This gear turns a robot's wheel axle. Datum: the outer face of the inner wheel bearing; positions run outward along the axle.

- Axle seat: 12 mm across, with one flat 5.1 mm from the axis, from 0 to 9.5. A 14 mm shoulder follows at 9.5.
- Bearing: size 6000, sealed, 26 mm outside; its outer ring stands still.
- Driving gear: acetal, 30 teeth, module 1.25, 20°, from 1 to 9, axis 41.25 mm away.
- Torque: 1.5 N m rated, 3 N m peak, reversing, 90 rpm.
- Gear room: 50 mm across.
- Quantity: 6,000 a year, two in each robot.

Thirty-six teeth follow from the 41.25 mm centre distance. Their tips reach 47.5 mm, inside the 50 mm room.

The flat decides the material. At 3 N m its edge carries about 3 × 3,000 / (9.2 × 10) = 98 MPa, beyond acetal but modest for sintered steel. Pressing makes the teeth and the flatted bore together, with no cutting afterwards.

The toothed part is 8.5 mm wide and covers the whole face of its mate. It rests against the axle's shoulder. On the other side a hub 14 mm across and only 0.7 high leaves 0.3 mm to the bearing, which limits end play without a spacer, while the toothed rim stands 1 mm off the bearing. The hub's side slopes 8°, so it leaves the lower punch easily.

The hub is no wider than the axle's shoulder, because the bearing's inner ring is only about 14.8 mm across. When the gear drifts inward, the hub's face, 13.8 mm across, meets that ring alone and ends 0.5 mm inside its edge. With a hub of 17 mm, the outermost 1 mm of the face would lie over the seal, which stands still, and could rub it.

CAD program (CadQuery, mm):

```python
"""Axle gear. z runs outward along the axle; the bearing's outer face, the brief's datum, lies at z = 220."""

import math
import cadquery as cq

MODULE = 1.25
GEAR_TEETH = 36
GEAR_X = (221, 229)


def polar(r, angle, centre=(0, 0)):
    return centre[0] + r * math.cos(math.radians(angle)), centre[1] + r * math.sin(math.radians(angle))


def slope(angle):
    return math.tan(math.radians(angle))


def teeth(count, z, backlash=0.15):
    """An involute spur gear's outline at z, 20 degrees, with a tooth on +x."""
    pitch = MODULE * count / 2
    base, root, tip = pitch * math.cos(math.radians(20)), pitch - 1.25 * MODULE, pitch + MODULE
    involute = lambda r: math.degrees(math.sqrt(max((r / base) ** 2 - 1, 0)) - math.acos(min(base / r, 1)))
    half = lambda r: 90 / count - math.degrees(backlash / 2 / pitch) + involute(pitch) - involute(r)
    start = max(base, root + 0.3)
    outline = cq.Workplane("XY", origin=(0, 0, z)).moveTo(*polar(root, -half(start) - 0.4))
    for k in range(count):
        a = 360 * k / count
        if k:
            outline = outline.lineTo(*polar(root, a - half(start) - 0.4))
        outline = (
            outline.lineTo(*polar(start, a - half(start)))
            .threePointArc(polar(pitch, a - half(pitch)), polar(tip, a - half(tip)))
            .lineTo(*polar(tip, a + half(tip)))
            .threePointArc(polar(pitch, a + half(pitch)), polar(start, a + half(start)))
            .lineTo(*polar(root, a + half(start) + 0.4))
        )
    return outline.close()


GEAR_SEAT = 12
GEAR_FLAT = 5.1
GEAR_BORE = (GEAR_SEAT + 0.04, GEAR_FLAT + 0.03)

gear = teeth(GEAR_TEETH, GEAR_X[0]).extrude(GEAR_X[1] + 0.5 - GEAR_X[0])

# it meets only the bearing's inner ring
boss = cq.Solid.makeCone(7, 7 - 0.7 * slope(8), 0.7, cq.Vector(0, 0, GEAR_X[0]), cq.Vector(0, 0, -1))
gear = gear.union(cq.Workplane(obj=boss))

# A round with one flat, on +x
radius, flat = GEAR_BORE[0] / 2, GEAR_BORE[1]
corner = math.sqrt(radius**2 - flat**2)
bore = (
    cq.Workplane("XY", origin=(0, 0, 200))
    .moveTo(flat, corner)
    .threePointArc((-radius, 0), (flat, -corner))
    .close()
    .extrude(40)
)

result = gear.cut(bore)
```
